A mower's loose body stands on four rubber rings. Through each ring one of these pins hangs from the body, 1 mm clear of the chassis lid. The pins also report when the body is lifted. Take the pin's lower end at rest as z = 0.

- Below it, a switch under the chassis lid senses a magnet 6 mm across and 5 mm high.
- A rubber ring fixed to the chassis surrounds the pin from z = 17 to 25, with a bore of 10.7 mm. The body may rise 6 mm, and then the ring must stop it.
- A return spring, 15.5 mm outside and 13.9 mm inside, pushes down from the ring's underside. It needs to be 14 mm long at rest.
- The body has a hexagon socket, 7.4 mm across flats, from z = 25 to 28.5. A 3.5 mm thread-forming screw comes down through its 3 mm floor.
- The front wells guide the pins in a bore of 18.2 mm.

Loads are 96 N upward when the mower is snatched up, and 60 N sideways at the lower end in a collision. It gets wet. Make 200,000 a year.

One moulded piece can hold the magnet, seat the spring, stop the lift and take the screw. Glass-filled nylon has the strength for it.

The foot is 17 mm across and 3 mm thick, so it carries the spring and runs in the front wells with 0.6 mm of play. Above it a 13.4 mm shoulder fits inside the spring and ends at z = 11. That is 6 mm below the ring, which sets the lift. At 96 N it presses the rubber with about 2 MPa.

The stem is about 8.5 mm thick, so the body can shift 1.1 mm in the ring. A hexagon of 7 mm on top keeps the pin from turning while its screw is driven into a 12 mm deep pilot hole. In a collision, 60 N × 23 mm bends the hexagon with about 40 MPa.

The magnet is glued into the foot, flush with its lower face. A core hole above it keeps the thick middle from sinking.

CAD program (FreeCAD, mm):

```python
"""Suspension pin. Origin on its foot, which holds a lift magnet; the shoulder ends the lift, and the hexagon keys it to the body."""

import math
import FreeCAD as App
import Part
from FreeCAD import Vector

FLOAT = 6  # how far the body lifts off the chassis
SHELL = 3.5
SEAL_Z = 131
MOUNT_TOP_Z = 157.5
RING_PLUG = 5
RING_COLLAR = 3
PIN_D, PIN_SHOULDER_D, PIN_FOOT_D, PIN_FOOT, PIN_HEX = 8.5, 13.4, 17, 3, (7, 3.5)
MOUNT_FLOOR_Z, MOUNT_SEAT_Z = SEAL_Z + SHELL, MOUNT_TOP_Z + RING_COLLAR
PIN_FOOT_Z, PIN_TOP_Z = MOUNT_FLOOR_Z + 1, MOUNT_SEAT_Z + PIN_HEX[1]
BIG, MID, SMALL = 4.8, 3.5, 2.9
PILOT = {BIG: 4, MID: 2.9, SMALL: 2.4}
LIFT_MAGNET = (6, 5)
GLUE_GAP = 0.1


def slope(degrees):
    return math.tan(math.radians(degrees))


def post(d, z0, z1, draft=0.75):
    """A round boss or hole, d across at z0 and narrowing by its draft toward z1."""
    far = d - 2 * abs(z1 - z0) * slope(draft)
    low, high = (d, far) if z1 > z0 else (far, d)
    base = Vector(0, 0, min(z0, z1))
    if draft:
        return Part.makeCone(low / 2, high / 2, abs(z1 - z0), base)
    return Part.makeCylinder(d / 2, abs(z1 - z0), base)


def lead_in(d, z, way, size=0.5):
    """The chamfer at the mouth of a bore that runs from z in the direction way."""
    return post(d + 2 * size, z, z + way * size, 45)


def pilot_hole(screw, z, depth):
    """The hole for a thread-forming screw, with its lead-in."""
    bore = post(PILOT[screw], z, z + depth, 0)
    return bore.fuse(post(PILOT[screw] + 0.8, z, z + math.copysign(0.4, depth), 45))


def prism(across, z0, z1, draft=1.0):
    """The hexagon at z0, narrowing by its draft toward z1."""
    low = hexagon(across, z0)
    high = hexagon(across - 2 * abs(z1 - z0) * slope(draft), z1)
    faces = [Part.Face(Part.makePolygon(low)), Part.Face(Part.makePolygon(high))]
    for i in range(6):
        side = [low[i], low[i + 1], high[i + 1], high[i], low[i]]
        faces.append(Part.Face(Part.makePolygon(side)))
    return Part.makeSolid(Part.makeShell(faces))


def hexagon(across, z):
    """The closed run of corners, the first on +x."""
    r = across / 2 / math.cos(math.radians(30))
    points = [Vector(r * math.cos(math.radians(60 * i)), r * math.sin(math.radians(60 * i)), z) for i in range(6)]
    return points + [points[0]]


seat, length = MOUNT_SEAT_Z - PIN_FOOT_Z, PIN_TOP_Z - PIN_FOOT_Z
shoulder, (magnet_d, magnet_t) = MOUNT_TOP_Z - RING_PLUG - FLOAT - PIN_FOOT_Z, LIFT_MAGNET

pin = post(PIN_FOOT_D, 0, PIN_FOOT)
pin = pin.fuse(post(PIN_SHOULDER_D, PIN_FOOT, shoulder))
pin = pin.fuse(post(PIN_D + 0.15, shoulder, seat - 0.3, 0.5))
pin = pin.fuse(prism(PIN_HEX[0], seat - 0.3, length)).removeSplitter()
pin = pin.makeChamfer(0.6, [e for e in pin.Edges if abs(e.CenterOfMass.z - length) < 0.001])
pin = pin.cut(post(magnet_d + GLUE_GAP, 0, magnet_t, 0))
pin = pin.cut(lead_in(magnet_d + GLUE_GAP, 0, 1, 0.3))
pin = pin.cut(post(5, magnet_t, shoulder + 3, 2))
pin = pin.cut(pilot_hole(MID, length, -12))

result = pin.removeSplitter()
Part.show(result)
```
